A 720 mm wide battery box of about 100 kg hangs on the front of a machine's nose, and this part joins the two. Taking the nose's middle plane and the underside of its deck as datum, the box is held by four M10 bolts, 333 mm either side and 80 and 260 mm down; its centre of mass is 300 mm ahead of its back wall, and jolts treble its weight. Two fittings stand 8 mm out of that wall: a cable plate of 156 × 94 mm centred 108 mm down, and an air grille of 170 × 70 mm centred 222 mm down. The nose's side plates meet the part 200 mm apart inside and end 155 mm down. The steered tyre needs everything below 310 mm, and 12 are built a year.

The box tries to tip forward, which pulls on the upper bolts and pushes on the lower ones. Beyond the nose's side plates, each half of the part is therefore twisted by 981 N × 3 × 0.3 m / 2 = 441 N m. A laser-cut S355 plate, 10 mm thick and 230 mm high there, bears this at about 57 MPa.

It is 710 mm wide and ends 285 mm below the deck, clear of the tyre. Its outer top edges are 55 mm lower than the middle.

Two windows, 166 × 98 and 180 × 80 mm, let the cable plate and grille stand within the plate's thickness, so the box's wall lies flat on it. Both windows are narrower than the side plates' spacing and leave the twisted parts whole. The bolt holes are 11 mm, with at least 16 mm of plate outside them.

CAD program (OpenSCAD, mm):

```openscad
/* Box carrier. The battery box hangs on it.
Drawn from the front: y runs up from the underside of the deck, z toward the box. Sizes named _Z are heights above the soil. */

$fn = 96;

SIDES = [-1, 1];
PLATE = 10;
DECK_Z = 1010;
NOSE_HALF = 100;
BOX_W = 720;
BOX_BOLT_X = 333;
BOX_BOLT_Z = 840;
BOX_BOLT_PITCH = 180;
BOX_BOLTS = [for (s = SIDES, k = SIDES) [s * BOX_BOLT_X, BOX_BOLT_Z + k * BOX_BOLT_PITCH / 2]];
VENT = [170, 70];
OUTLET_Z = 788;
ENTRY = [116, 88];
ENTRY_Z = 902;
ENTRY_SCREWS = 136;

WALL_X = BOX_W / 2;
eps = 0.1;

function xy(c) = [c[0], c[1]];
function unit(v) = v / norm(v);

// The arc of radius r that rounds corner c between its neighbours a and b.
function rounded(a, c, b, r) =
    let (
        u = unit(a - c),
        v = unit(b - c),
        half_angle = acos(u * v) / 2,
        centre = c + unit(u + v) * r / sin(half_angle),
        from = c + u * r / tan(half_angle) - centre,
        start = atan2(from[1], from[0]),
        turn = 180 - 2 * half_angle,
        way = sign(cross(c - a, b - c)),
        steps = ceil($fn * turn / 360)
    )
    [for (i = [0:steps])
        let (t = start + way * turn * i / steps)
        centre + r * [cos(t), sin(t)]];

// A polygon; a third number rounds that corner.
module outline(corners) {
    n = len(corners);
    polygon([for (i = [0:n - 1])
        let (c = corners[i])
        each len(c) == 3
            ? rounded(xy(corners[(i + n - 1) % n]), xy(c), xy(corners[(i + 1) % n]), c[2])
            : [c]]);
}

// The corners of an outline that is symmetric about x = 0.
function both_halves(half) = concat(
    half,
    [for (i = [len(half) - 1:-1:0])
        [for (j = [0:len(half[i]) - 1]) j == 0 ? -half[i][j] : half[i][j]]]
);

module rounded_rectangle(w, h, r) {
    offset(r = r)
        square([w - 2 * r, h - 2 * r], center = true);
}

difference() {
    linear_extrude(PLATE)
        difference() {
            outline(both_halves([
                [WALL_X - 5, -285, 15],
                [WALL_X - 5, -55, 15],
                [190, -55, 40],
                [NOSE_HALF + 18, 0]
            ]));
            translate([0, ENTRY_Z - DECK_Z])
                rounded_rectangle(ENTRY_SCREWS + 30, ENTRY[1] + 10, 12); // cable way
            translate([0, OUTLET_Z - DECK_Z])
                rounded_rectangle(VENT[0] + 10, VENT[1] + 10, 12);
        }
    for (b = BOX_BOLTS)
        translate([b[0], b[1] - DECK_Z, -eps])
            cylinder(r = 5.5, h = PLATE + 2 * eps);
}
```
